The flanks of a delivery robot's tower need a smooth painted cover that a fitter can replace, 3,000 a year, two to a robot. Heights are from the floor, y from the wheel line to the rear. The outer skin is at x = 202. Neighbours are a front jamb ending at y = −167, a rear panel starting at y = 171, a lower collar, whose edge is at z = 262 on the wheel line and falls evenly by 1.6 mm toward each end of the cover, and a cap rim at z = 920.5. Jamb and rear panel each offer a 2 mm catch at x = 197.8 that reaches 4.5 mm behind the cover's edge; the rear catches are fingers at z = 490 and 710. Steel tabs with their outer faces at x = 196 take M4 screws at z = 239, y = −54 and 90 on the left, −86 and 58 on the right. A frame edge at x = 195.8, y = 40 can back it. Guests and luggage push with 200 N, and rooms vary by 25 °C.

The two sides differ only by half a turn, tab screws included, so one ABS moulding serves both and one mould is saved. The hooks are therefore the same at both edges.

No screw may show. A tongue at the top slides up behind the cap, two tabs below are screwed on out of sight, and two hooks at each edge grip the catches. The panel is pushed up, then 6 mm forward onto the jamb; the rear panel's fingers enter the other hooks afterwards. The hooks are undercut, so the mould needs a short slide at each edge.

The skin is 3 mm thick. Ribs of 1.7 mm stiffen it without marking the paint side, and stand about 0.2 mm off the frame edge, which takes over when someone leans. Over 25 °C a 657 mm ABS panel grows about 1.3 mm, so 1.5 mm is left free under the cap. How the skin bears 200 N away from the frame is to be tested.

The part in CadQuery (millimetres):

```python
"""Side panel. One piece for both sides. Its tongue goes up behind the cap, its hooks hold on jamb and rear panel, its tabs are screwed to the steel tabs behind the collar.

Drawn as the left panel. Heights are from the floor, but y = 0 is the panel's own middle, 2 mm behind the wheel line.
"""

from math import radians, tan
import cadquery as cq

HALF_W = 202
WALL, RIB, SEAM = 3, 1.7, 0.5
CORE_DRAFT = 0.55
EDGE_DRAFT = tan(radians(CORE_DRAFT))  # the lower edge falls by this much per millimetre toward both ends, as the collar does
SIDES = (1, -1)
COLLAR_Z = 262
PANEL_TOP = 920
TONGUE, TAB_W, TAB_Z = 7, 24, 239
SIDE_LENGTH = 337
SIDE_TABS = (-56, 88)
SIDE_TOP = PANEL_TOP - 1  # warm side panels have room to grow under the cap
CATCH_X = HALF_W - WALL - 1.2
CATCH_T = 2
HOOK_Z, HOOK_W, HOOK_L, HOOK_T, HOOK_PLAY = (490, 710), 32, 6, 2, 0.3


def side_panel_outline():
    half, z = SIDE_LENGTH / 2, COLLAR_Z + SEAM
    end_z = z - half * EDGE_DRAFT
    return [(0, z), (half, end_z), (half, SIDE_TOP), (-half, SIDE_TOP), (-half, end_z)]


def bar(z0, z1):
    """A flat bar on the inside of the panel, between two heights."""
    return cq.Workplane(inside).center(0, (z0 + z1) / 2).rect(2 * half, z1 - z0).extrude(-WALL)


half = SIDE_LENGTH / 2 - 14
inside = cq.Plane.named("YZ", origin=(HALF_W - WALL, 0, 0))
leg, toe = SIDE_LENGTH / 2 - HOOK_L, CATCH_X - (CATCH_T + HOOK_T) / 2 - HOOK_PLAY

panel = cq.Workplane(inside).polyline(side_panel_outline()).close().extrude(WALL, taper=1.5)

# tongue, tabs, ribs and hooks
panel = panel.union(bar(SIDE_TOP - 2.5, PANEL_TOP + TONGUE))
panel = panel.union(bar(COLLAR_Z - 2.3, COLLAR_Z + 2.5))

tabs = (
    cq.Workplane(inside)
    .pushPoints([(y, (TAB_Z - 7 + COLLAR_Z) / 2) for y in SIDE_TABS])
    .rect(TAB_W, COLLAR_Z - TAB_Z + 7)
    .extrude(-WALL)
    .edges("|X")
    .fillet(3)
)
tab_holes = (
    cq.Workplane(inside)
    .pushPoints([(y, TAB_Z) for y in SIDE_TABS])
    .circle(4.5 / 2)
    .extrude(-WALL)
)
panel = panel.union(tabs).cut(tab_holes)

upright_ribs = (
    cq.Workplane(inside)
    .pushPoints([(y, (PANEL_TOP + COLLAR_Z) / 2) for y in (-150, -75, 0, 75, 150)])
    .rect(RIB, PANEL_TOP - COLLAR_Z - 4)
    .extrude(-2.8, taper=1)
)
level_ribs = (
    cq.Workplane(inside)
    .pushPoints([(0, z) for z in range(380, 900, 110)])
    .rect(2 * half, RIB)
    .extrude(-WALL, taper=1)
)
panel = panel.union(upright_ribs).union(level_ribs)

for s in SIDES:
    legs = (
        cq.Workplane(inside)
        .pushPoints([(s * leg, z) for z in HOOK_Z])
        .rect(RIB, HOOK_W + 1)
        .extrude(toe - HOOK_T / 2 - inside.origin.x, taper=CORE_DRAFT)
    )
    hooks = (
        cq.Workplane("XZ", origin=(0, s * leg, 0))
        .pushPoints([(toe, z) for z in HOOK_Z])
        .rect(HOOK_T, HOOK_W)
        .extrude(-s * HOOK_L, taper=3)
    )
    panel = panel.union(legs).union(hooks)

result = panel
```
